Two of these bearers run across under a small shelf that holds a gear shifter and a handbrake beside a simulator's driver. The shelf's 3 mm top plate is 165 mm long across the machine and 91 mm wide, and the bearers lie 71 mm apart on centres. Measured from the shelf's outer end, two 20 mm wide ribs join them at 46 and 150 mm, and a 20 mm square arm at 60 mm carries the front one, and with it the whole shelf. A driver may lean on the inner end with 500 N, or haul the handbrake fore or aft with 500 N, 250 mm above the bearers. The year's need is 1,200, all for indoor use.

The front bearer has the harder job, and I make both the same. From the arm's face it reaches 95 mm to the inner end, so a leaning driver gives 500 x 95 = 47.5 N·m.

A 20 x 20 x 2 mm tube has a modulus of 0.72 cm³ and sees 66 MPa, even without help from the plate above. Hauling the handbrake can twist it with 500 x 0.25 = 125 N·m, or 97 MPa in shear. S235 is enough for both.

At 20 mm wide and 71 mm apart, the pair lines up with both long edges of the 91 mm plate. Their flat sides suit the square-cut ribs and arm. The length is 165 mm, equal to the plate's, with square ends and no holes. The tubes are sawn from stock, welded into the shelf and powder coated with it.

The part in FreeCAD (millimetres):

```python
"""Shelf tube."""

import FreeCAD as App
import Part
from FreeCAD import Vector

SQUARE = (20, 20, 2, 3)
SHELF_Y = (-295, -130)


def rounded_bar(width, height, radius, length):
    """A bar along X from 0, with its long edges rounded."""
    bar = Part.makeBox(length, width, height, Vector(0, -width / 2, -height / 2))
    long_edges = [e for e in bar.Edges if e.BoundBox.XLength > length / 2]
    return bar.makeFillet(radius, long_edges)


def make_shelf_tube():
    """A length of square tube along X from 0."""
    width, height, wall, radius = SQUARE
    length = SHELF_Y[1] - SHELF_Y[0]
    outside = rounded_bar(width, height, radius, length)
    inside = rounded_bar(width - 2 * wall, height - 2 * wall, radius - wall, length)
    return outside.cut(inside)


result = make_shelf_tube()
Part.show(result)
```
